On the left side of a washbasin cabinet, a strip lies between the frame and the stone top: it spreads the stone's load and shows as a small moulding. From the cabinet's centre, the side rail's top is 210 mm to the left at its centreline, with screw pilots 110 mm to the front and rear, and the posts' outer faces are at 223 mm; the stone's edge is at 241.5 mm and its underside 12 mm above the rail. The basin's rim reaches 175 mm to the left, give or take 3.5 mm, the front strip's outer corner is at 233 mm left and 229 mm forward and is cut at 45 degrees, and the wall is 225 mm back. Up to 750 N presses on it, splashes reach it, and 1,500 are needed yearly.

Splashes run down the stone's edge onto this strip, so it is solid beech, painted with the frame. Its 12 mm thickness fills the space under the stone.

The width is a balance. The outer edge stands 10 mm proud of the posts to show as a moulding, still under the stone's overhang. At 44 mm wide the strip covers the whole side rail and most of each post, and stops 14 mm from the basin's rim, so an oversize basin still fits.

The front end is mitred at 45 degrees from the outer corner, which hides end grain where people look. The rear end is square and stops 3 mm short of the wall. Two 4 mm holes, 23 mm in from the outer edge, meet the rail's pilots. They are countersunk to 7 mm so that no screw head lifts the stone. The strip is sawn, mitred and drilled.

CAD program (CadQuery, mm):

```python
"""Left cap: x runs forward from the cabinet's centre, y inward from the strip's outer edge (233 mm left of centre), z up from the side rail's top."""

import cadquery as cq

WIDTH = 446
DEPTH = 438
EASE = 1.5  # radius on the edges of planed stock
RAIL_T = 22
SET_BACK = 2
SIDE_X = WIDTH / 2 - SET_BACK - RAIL_T / 2
CAP_T, CAP_OUT, CAP_BACK = 12, 10, 3
SIDE_CAP_W = 44
CAP_SCREW_AT = 110  # each way from the middle of a rail
SCREW_HEAD = 7
CLEAR_D = 4
SIDES = (-1, 1)
CAP_FRONT, CAP_REAR = -DEPTH / 2 - CAP_OUT, DEPTH / 2 + CAP_BACK
CAP_SIDE_IN = WIDTH / 2 + CAP_OUT - SIDE_X
start = -CAP_REAR
end = -CAP_FRONT
width = SIDE_CAP_W
screws_in = CAP_SIDE_IN

result = (
    cq.Workplane("XY")
    .polyline([(start, 0), (end, 0), (end - width, width), (start, width)])
    .close()
    .extrude(CAP_T)
    .edges("|X")
    .fillet(EASE)
    .copyWorkplane(cq.Workplane("XY", origin=(0, 0, CAP_T)))
    .pushPoints([(s * CAP_SCREW_AT, screws_in) for s in SIDES])
    .cskHole(CLEAR_D, SCREW_HEAD, 90)
)
```
